A small servo stands shaft down over a moving carriage and turns a spindle 55 mm away by an endless toothed belt; this piece holds the servo and sets the belt's tension. With the motor's axis on the carriage's top face as datum, two M4 threads lie 22 mm away from the spindle and 12 mm to each side, the belt runs between 9 and 19 mm up, and the pinion is 18.6 mm across its flanges with its hub ending 27 mm up. The servo has a 40 mm square flange, a 30 mm pilot and two M4 screws on a 46 mm circle, in line with the spindle; it weighs 0.5 kg and gives 0.95 N m at peak. The belt must go on without taking the spindle out; 36 a year.

An endless belt rules out a leg on each side of the pinion, since one would stand inside the loop. So this is a bridge with a single wall, on the side away from the spindle: its face is 14 mm from the motor's axis, 4.7 mm clear of the pinion's flange. An 8 mm top reaches out over the belt, its underside 28 mm up, just above the pinion's hub.

It is milled from a block of 6061, 40 x 62 x 36 mm, in one piece, so the pilot bore stays square to the foot. At 36 a year that needs no tool.

Two slots in the foot let it slide 3 mm toward the spindle, to slacken the belt, and 1 mm back to tension it. The belt's teeth need about 4.5 mm to pass the pinion's flange, so the belt is laid under the top first, and the servo comes down into its loop with the pinion on. It is held toward the spindle on the way, for which the pilot bore leaves the flange 5.7 mm; the belt is lifted 2 to 3 mm into the pinion's groove before the pilot enters. The screw heads sit in 12 mm pockets that open upward for the key. At peak the belt pulls with about 125 N. Beside its 4.5 mm slot an M4 head bears on only about 6.6 mm², so 3 kN would press the 6061 with 450 MPa, past its yield of 276 MPa. The two screws are therefore tightened to 1.5 kN each, with about 1.2 N m: that is 230 MPa, and they hold about 450 N by friction.

The part in build123d (millimetres):

```python
"""Turn motor stand."""

from itertools import groupby
from typing import NamedTuple
from build123d import *

TURN_PILOT = 30
TURN_SCREW_V = 23
STAND = (40, 62, 36, 8)
STAND_WALL = -14
STAND_SCREWS, STAND_SLOT, STAND_SLACK, STAND_POCKET = [(-12, -22), (12, -22)], (4, 4.5, 8), 3, 12  # slot: travel, width, depth; the heads' pockets
LEAD = 0.5
UP = (0, 0, 1)
DOWN = (0, 0, -1)
BOTTOM = (Align.CENTER, Align.CENTER, Align.MIN)
PITCH = {3: 0.5, 4: 0.7, 5: 0.8, 6: 1, 8: 1.25, 10: 1.5, 12: 1.75, 18: 1, 20: 2.5}
TAP_DRILL = {3: 2.5, 4: 3.3, 5: 4.2, 6: 5, 8: 6.8, 10: 8.5, 12: 10.2, 18: 17, 20: 17.5}
CLEARANCE = {3: 3.4, 4: 4.5, 5: 5.5, 6: 6.6, 8: 9, 10: 11}


class Drilled(NamedTuple):
    """A hole from the point `at` into the piece. kind: plain, tap, sunk (for ISO 10642) or ream."""

    at: tuple
    along: tuple
    kind: str
    size: float
    depth: float
    blind: bool

    @property
    def d(self):
        return {"tap": TAP_DRILL, "sunk": CLEARANCE}[self.kind][self.size] if self.kind in ("tap", "sunk") else self.size

    @property
    def full_depth(self):
        return self.depth + (3 * PITCH[self.size] if self.blind and self.kind == "tap" else 0)


def holes(kind, size, points, along, depth, blind=False):
    return [Drilled(tuple(p), along, kind, size, depth, blind) for p in points]


def at_z(points, z):
    return [(x, y, z) for x, y in points]


def spun(*profile):
    """The solid that a profile of (radius, z) makes about Z."""
    return Solid.revolve(Face(Wire.make_polygon([(r, 0, z) for r, z in profile])), 360, Axis.Z)


def drill(*patterns):
    """Cuts the holes into the piece being built. Threads stand at their major diameter."""
    for _, same in groupby([h for pattern in patterns for h in pattern], key=lambda h: h[1:]):
        same = list(same)
        h = same[0]
        r, end = h.d / 2, -h.full_depth
        mouths = {"tap": [(h.size / 2, 0), (h.size / 2, -h.depth), (r, -h.depth)], "sunk": [(1.12 * h.size, 0), (r, r - 1.12 * h.size)]}
        mouth = mouths.get(h.kind, [(r, 0)])
        floor = [(r, end), (0, end - 0.3 * h.d)] if h.blind else [(0, end)] if h.kind == "tap" else [(r, end), (0, end)]
        tool = spun((0, 0), *(mouth[:2] if h.kind == "tap" and not h.blind else mouth), *floor)
        with Locations(*[Plane(k.at, z_dir=-Vector(k.along)).location for k in same]):
            add(tool, mode=Mode.SUBTRACT)


def slab(xs, ys, zs, mode=Mode.ADD):
    """A box between the given ends along X, Y and Z; a single number is a centred width."""
    ends = [sorted(v) if isinstance(v, tuple) else (-v / 2, v / 2) for v in (xs, ys, zs)]
    with Locations(tuple(a for a, _ in ends)):
        Box(*(b - a for a, b in ends), align=Align.MIN, mode=mode)


def boss(d, length, *starts, along=UP, mode=Mode.ADD):
    """Cylinders from the given points."""
    with Locations(*[Plane(p, z_dir=along).location for p in starts or [(0, 0, 0)]]):
        Cylinder(d / 2, length, align=BOTTOM, mode=mode)


def bore(d, length, *starts, along=UP):
    boss(d, length, *starts, along=along, mode=Mode.SUBTRACT)


def seat(d, depth, start=(0, 0, 0), along=UP):
    """A bore with a lead-in."""
    with Locations(Plane(start, z_dir=along).location):
        add(spun((0, 0), (d / 2 + LEAD, 0), (d / 2, LEAD), (d / 2, depth), (0, depth)), mode=Mode.SUBTRACT)


def plate(w, h, t, *patterns, r=0, at=(0, 0), cut=()):
    """Flat stock on z = 0; cut: (x, y, d) or (x, y, w, h) of openings that the laser makes."""
    with BuildPart() as part:
        with BuildSketch():
            with Locations(at):
                RectangleRounded(w, h, r) if r else Rectangle(w, h)
            cut_outs(cut)
        extrude(amount=t)
        drill(*patterns)
    return part.part


def cut_outs(cut, mode=Mode.SUBTRACT):
    for x, y, *size in cut:
        with Locations((x, y)):
            Circle(size[0] / 2, mode=mode) if len(size) == 1 else RectangleRounded(*size, 4, mode=mode)


TURN_SCREWS = [(0, s * TURN_SCREW_V) for s in (-1, 1)]
STAND_HOLES = holes("tap", 4, at_z(TURN_SCREWS[:1], STAND[2]), DOWN, 9, True) + holes("tap", 4, at_z(TURN_SCREWS[1:], STAND[2]), DOWN, STAND[3])
STAND_SLOTS = [(x, v + STAND_SLOT[0] / 2 - STAND_SLACK) for x, v in STAND_SCREWS]
SEAT_PLAY = 0.02

w, length, height, top = STAND
with BuildPart() as part:
    add(plate(w, length, height, r=3))
    slab(w, (STAND_WALL, length), (0, height - top), Mode.SUBTRACT)
    seat(TURN_PILOT + SEAT_PLAY, top + LEAD, (0, 0, height), DOWN)
    bore(STAND_POCKET, height, *at_z(STAND_SLOTS, STAND_SLOT[2]))
    with BuildSketch():
        with Locations(*STAND_SLOTS):
            SlotCenterToCenter(*STAND_SLOT[:2], rotation=90)
    extrude(amount=STAND_SLOT[2], mode=Mode.SUBTRACT)
    drill(STAND_HOLES)

result = part.part
```
